Six hydraulic hoses rise inside a manipulator's column and leave through a mouth of 190 × 100 mm in its top plate. This part closes the mouth and holds the six M22 bulkhead unions, each with a 27 mm hexagon above and a 30 mm lock nut below. From the mouth's centre, the top plate has M8 threads at (±130, ±40) mm. Two lines go on upward as rigid tubes at (-75, 25) and (-25, 25); the other four are free. For service it must lift away with all its hoses attached. It carries their hanging weight, in mill dust and oil. Three are made a year.

The lock nuts set the layout, because they must pass up through the mouth. Across its corners a 30 mm nut measures 34.6 mm.

- The unions stand 50 mm apart, which leaves 15 mm between nuts.
- Four lie in a row at y = -25, and the two tube lines at y = +25. The outermost nut ends 92 mm from the centre, inside the mouth's 95, and 42 mm across, inside its 50.

The plate is 290 × 120 × 6 mm, so it laps the mouth by 10 mm along the sides and by 50 mm at the ends, where the four 9 mm screw holes are. The union holes are 22.5 mm.

Laser cutting from S355 plate makes the outline and all ten holes in one step, with nothing to fold.

CAD program (CadQuery, mm):

```python
"""Duct lid."""

import cadquery as cq

SIDES = (-1, 1)
CLEAR = {4: 4.5, 5: 5.5, 6: 6.6, 8: 9, 10: 11, 12: 13.5, 16: 17.5, 20: 22, 24: 26}
DUCT_LID = (290, 120)
DUCT_LID_SCREW = (130, 40)
UNION_PITCH = 50
LID_UNIONS = [((k - 1.5) * UNION_PITCH, s * UNION_PITCH / 2) for s, count in zip(SIDES, (4, 2)) for k in range(count)]  # four hoses in front, the slew's two tubes behind
BULKHEAD_THICK = 6
UNION_HOLE = 22.5

DUCT_LID_SCREWS = [(a * DUCT_LID_SCREW[0], b * DUCT_LID_SCREW[1]) for a in SIDES for b in SIDES]

result = (
    cq.Workplane("XY")
    .box(*DUCT_LID, BULKHEAD_THICK, centered=(True, True, False))
    .edges("|Z")
    .fillet(10)
    .cut(cq.Workplane("XY").pushPoints(LID_UNIONS).circle(UNION_HOLE / 2).extrude(BULKHEAD_THICK))
    .cut(cq.Workplane("XY").pushPoints(DUCT_LID_SCREWS).circle(CLEAR[8] / 2).extrude(BULKHEAD_THICK))
)
```
